Where a servo's lead leaves the case it must not chafe, and a tug on it must not reach the solder joints. One part per servo, 50,000 a year, sees to that.

- Lead: flat ribbon of three cores, 3.6 x 1.2 mm, in the middle of the notch. It is threaded through before soldering.
- Notch in the case: 5.2 mm wide, 2.8 mm high, through a 1.0 mm wall. One long side is open until the other half of the case closes it with a straight edge and clamps the part.
- Outside, a frame stands 1.2 mm from the wall.
- Outdoors, sunlight, dust, -10 to 45 °C, bending of the lead close to the wall.

The closing case can do the clamping, so the part only has to be soft and a little too tall. EPDM rubber stands sunlight and cold.

The body fills the notch's 5.2 mm width but is moulded 3.2 mm high for a 2.8 mm notch. The lead takes 1.2 mm of that, so 2.0 mm of rubber is squeezed by 0.4 mm, a fifth. That grips the ribbon and closes the gap to dust. The slot has the lead's own size, 3.6 x 1.2 mm, with round ends, so it presses on all three cores.

A flange on each side of the wall keeps the grommet from being pulled in or out. Each is 0.8 mm thick, which leaves 0.4 mm to the frame outside, and stands 0.4 mm beyond the body all round. The outer flange also holds the lead's first bend off the hard edge of the case.

CAD program (CadQuery, mm):

```python
"""Grommet."""

import cadquery as cq

WALL = 1.0
CORE_D = 1.2
NOTCH_W, NOTCH_H, FLANGE_RIM, FLANGE_T = 5.2, 2.8, 0.4, 0.8
GROMMET_SQUEEZE = 0.4  # a fifth of its rubber; the closed case clamps the lead through it
BASE = (True, True, False)


def lead_slot():
    return cq.Workplane("XY").slot2D(3 * CORE_D, CORE_D)


def make_grommet():
    """As moulded, taller than its notch. The lead runs along z, and the case wall lies between z = 0 and z = WALL."""
    grommet = cq.Workplane("XY").box(NOTCH_W, NOTCH_H + GROMMET_SQUEEZE, WALL, centered=BASE)
    flange = (
        cq.Workplane("XY")
        .box(
            NOTCH_W + 2 * FLANGE_RIM,
            NOTCH_H + GROMMET_SQUEEZE + 2 * FLANGE_RIM,
            FLANGE_T,
            centered=BASE,
        )
        .edges("|Z")
        .fillet(0.5)
    )
    for z in (-FLANGE_T, WALL):
        grommet = grommet.union(flange.translate((0, 0, z)))
    return grommet.cut(lead_slot().extrude(2 * WALL, both=True))


result = make_grommet()
```
